Please design the removable front of a battery box that stands outdoors under an antenna mast. Datum: middle of the lower edge, on the inner face; x across, z up, mm.

It screws to the front edges of two plates, each 10 thick, at z 0 to 10 and z 264 to 274. Both have M4 threads at half their thickness, at x -100, 0 and 100. The box's ends, 2 mm sheet with outer faces at x ±127, only butt against the inner face and offer no fixing. The lid overhangs from z 274; the ground is at z -9.

A foam cushion, 100 x 40, is glued to the inner face with its middle at x 0, z 94, and steadies the 5.4 kg battery. If the box is laid on this side, the cushion presses with 53 N. We build 60 boxes a year, and people carry them.

The difficulty is the two upright edges, which run 264 mm between screws with nothing to pull them onto the box's ends. They have to stay straight by their own stiffness. An 8 mm edge is (8/2)³ = 64 times as stiff as 2 mm sheet of the same width, and needs no folded flanges.

A full 8 mm plate would be heavy to carry. A field of 190 x 219 is therefore milled 6 deep from outside, which leaves 2 mm and saves about 0.67 kg. That floor carries the battery's 53 N through the cushion, and the inner face stays flat for glue. The field is set midway between ground and lid, so its border is 32 at the top and sides and 23 at the foot.

The blank, 254 x 274, is laser-cut from 6061 plate. The router cuts the field and six 4.5 holes, and the cover is powder-coated.

The part in CadQuery (millimetres):

```python
"""Box cover. Lying flat, its inner face down. The origin is the middle of that face, 137 above the brief's datum, and y points to the foot."""

import cadquery as cq

CLEAR = {2.2: 2.5, 3: 3.4, 4: 4.5, 5: 5.5, 6: 6.6}  # ISO 273, medium
BOX_L = 254
BOX_H = 291
LID_T = 8
BOX_PLATE = 10
BOX_COVER = 8
FIELD_BORDER = 32
FIELD_DEEP = 6
BOX_SCREWS_X = (-100, 0, 100)
LEG_T = 8
LEG_WASHER_T = 1
LID_Z = BOX_H - LID_T
FLOOR_Z = LEG_T + LEG_WASHER_T
SIDE_H = LID_Z - FLOOR_Z
FIELD_CORNER, FIELD_AT = 8, (0, FLOOR_Z / 2)  # the field lies midway between ground and lid

cover = (
    cq.Workplane("XY")
    .box(BOX_L, SIDE_H, BOX_COVER, centered=(True, True, False))
    .edges("|Z")
    .fillet(1)
    .faces(">Z")
    .workplane(origin=(0, 0, BOX_COVER))
    .rarray(BOX_SCREWS_X[-1], SIDE_H - BOX_PLATE, len(BOX_SCREWS_X), 2)
    .hole(CLEAR[4])
)

field = (
    cq.Workplane("XY", origin=(*FIELD_AT, BOX_COVER - FIELD_DEEP))
    .rect(BOX_L - 2 * FIELD_BORDER, LID_Z - 2 * FIELD_BORDER)
    .extrude(FIELD_DEEP)
    .edges("|Z")
    .fillet(FIELD_CORNER)
)

result = cover.cut(field)
```
